Two rear arms on each quadcopter are open underneath, and each needs a lid: 200,000 a year. It closes the wire channel, keeps the motor from dropping out, and must let cooling air leave.

Datum: rotor axis at the pod's underside, x along the arm, z up, mm. The opening is 10.8 wide from x 4.95 to 27.2, then 9.2 wide to x 56, then 3.8 wide toward the hinge, where the lid must end by x 61 to clear the pivot. The lid's outer face lies at z 0.4.

The motor, Ø8.5 and 6 g, stands upright at x 9.45 with its end at z 3. Two 0.8 mm wires leave that end and run along the arm. Screw bosses, for 1.4 × 5 mm screws, end at z 2.8 at x 32.3 and 42.5. Nothing may stand out below the pod, since customers hold the arm there.

A flat strip does most of the work. I make it 1 mm thick in ABS, with 0.15 mm of gap round the wide parts and 0.25 mm in the narrow throat, so it drops in without fitting. A flat parting keeps the mould simple.

Two ribs, 1.1 mm thick, rise to z 3 and meet the motor's end. They stand 6.6 mm apart, which leaves 5.5 mm between them for the wires, and run on to x 35.3, past the first screw. A landing shock on the motor therefore goes along the ribs to that screw and doesn't just bend the strip.

Both screws sit in short bosses that meet the arm's at z 2.8. Their heads are sunk and end at z 0.44, just inside the outer face. Four slots, 1.9 mm wide, lie under and behind the motor and let the air out.

The part in CadQuery (millimetres):

```python
"""Rear cover."""

import math
import cadquery as cq

FRONT_ARM, REAR_ARM = 85, 66.5  # hinge to rotor axis
THIN = 1.1
RIB = 1.4
DRAFT, FINE = 1, 0.5  # degrees
BLOCK_END, BLOCK_W = 28.3, 13
BEAM_Z0 = 0.4
MODULE = 0.3
PINION_TEETH = 9
WHEEL_TEETH = 54
CENTRES = MODULE * (PINION_TEETH + WHEEL_TEETH) / 2
MOTOR_D = 8.5
MOTOR_Z = 3
CHANNEL_W = 9.2
CHANNEL_END = 10.5
THROAT_W = 3.8
POCKET_W = BLOCK_W - 2 * THIN
COVER_T = 1
COVER_SEAT = 1.6
COVER_END = 5.8
COVER_RIB_Y = 3.3
HATCH_X = CENTRES - MOTOR_D / 2 - 0.25
COVER_SLOTS, COVER_SLOT_Y = [(6.8, 15), (16.5, 25)], (0.6, 2.5)  # from x, to x; from y, to y
HEEL = 14
FOLD_STOP, FOLD_PAD = 17.4, 3.6  # where a folded front arm bears on its stop, from the hinge; the pad's length
BULKHEADS = {FRONT_ARM: (FOLD_STOP + FOLD_PAD / 2, FOLD_PAD), REAR_ARM: (HEEL, RIB)}  # back an arm's wall where a stop bears: from the hinge, thickness
SMALL = (1.4, 2.7, 1.16, 1.1)
GRIP = 1.2


def slope(angle):
    return math.tan(math.radians(angle))


def plate(x0, x1, y0, y1, r):
    """A flat piece as thick as the cover, with rounded corners."""
    return (
        cq.Workplane("XY", origin=((x0 + x1) / 2, (y0 + y1) / 2, BEAM_Z0))
        .rect(x1 - x0, y1 - y0)
        .extrude(COVER_T)
        .edges("|Z")
        .fillet(r)
    )


def turned(profile, at=(0, 0)):
    """A profile of (r, z) points revolved about an upright axis."""
    return (
        cq.Workplane("XZ")
        .polyline(profile)
        .close()
        .revolve(360, (0, 0, 0), (0, 1, 0))
        .translate((at[0], at[1], 0))
    )


def post(d, z0, z1, angle=FINE, at=(0, 0), lead=0):
    """A round boss or core pin of diameter d at z0 that narrows toward z1, with a lead-in chamfer at its tip."""
    tip, way = d / 2 - abs(z1 - z0) * slope(angle), math.copysign(1, z1 - z0)
    end = [(tip + lead * slope(angle), z1 - way * lead), (tip - lead, z1)] if lead else [(tip, z1)]
    return turned([(0, z0), (d / 2, z0), *end, (0, z1)], at)


def well_bore(at, mouth, seat, screw):
    """The way in for screw and driver, and the hole for the shank."""
    d, head = screw[:2]
    wide = head / 2 + 0.3
    return turned([(0, mouth), (wide + (seat - mouth) * slope(FINE), mouth), (wide, seat), (d / 2 + 0.1, seat), (d / 2 + 0.1, seat + GRIP), (0, seat + GRIP)], at)


def throat_start(length):
    """Where an arm's wires come together, at its bulkhead."""
    return length - BULKHEADS[length][0]


def cover_screws(length):
    return [(BLOCK_END + 4, 0), (throat_start(length) - 10, 0)]


def motor_hatch(less=0):
    """The opening under motor and block, through which the motor goes in with its plug on."""
    return plate(HATCH_X + less, BLOCK_END - THIN - less, less - POCKET_W / 2, POCKET_W / 2 - less, 0.5)


length = REAR_ARM

gap = 0.15
result = (
    motor_hatch(gap)
    .union(plate(BLOCK_END - 3, length - CHANNEL_END - gap, gap - CHANNEL_W / 2, CHANNEL_W / 2 - gap, 0.3))
    .union(plate(length - CHANNEL_END - 1, length - COVER_END, gap + 0.1 - THROAT_W / 2, THROAT_W / 2 - gap - 0.1, 0.3))
)
for span in COVER_SLOTS:
    for s in (-1, 1):
        result = result.cut(plate(*span, *sorted(s * y for y in COVER_SLOT_Y), 0.7))

rib_x0, rib_x1 = CENTRES - 2, BLOCK_END + 7
for y in (-COVER_RIB_Y, COVER_RIB_Y):
    rib = (
        cq.Workplane("XY", origin=((rib_x0 + rib_x1) / 2, y, BEAM_Z0 + COVER_T))
        .rect(rib_x1 - rib_x0, THIN)
        .extrude(MOTOR_Z - BEAM_Z0 - COVER_T, taper=DRAFT)
    )
    result = result.union(rib)

for d, at in zip((2 * COVER_RIB_Y, 5.3), cover_screws(length)):
    result = result.union(post(d, BEAM_Z0 + COVER_T, COVER_SEAT + GRIP, DRAFT, at, 0.3))
for at in cover_screws(length):
    result = result.cut(well_bore(at, BEAM_Z0, COVER_SEAT, SMALL))
```
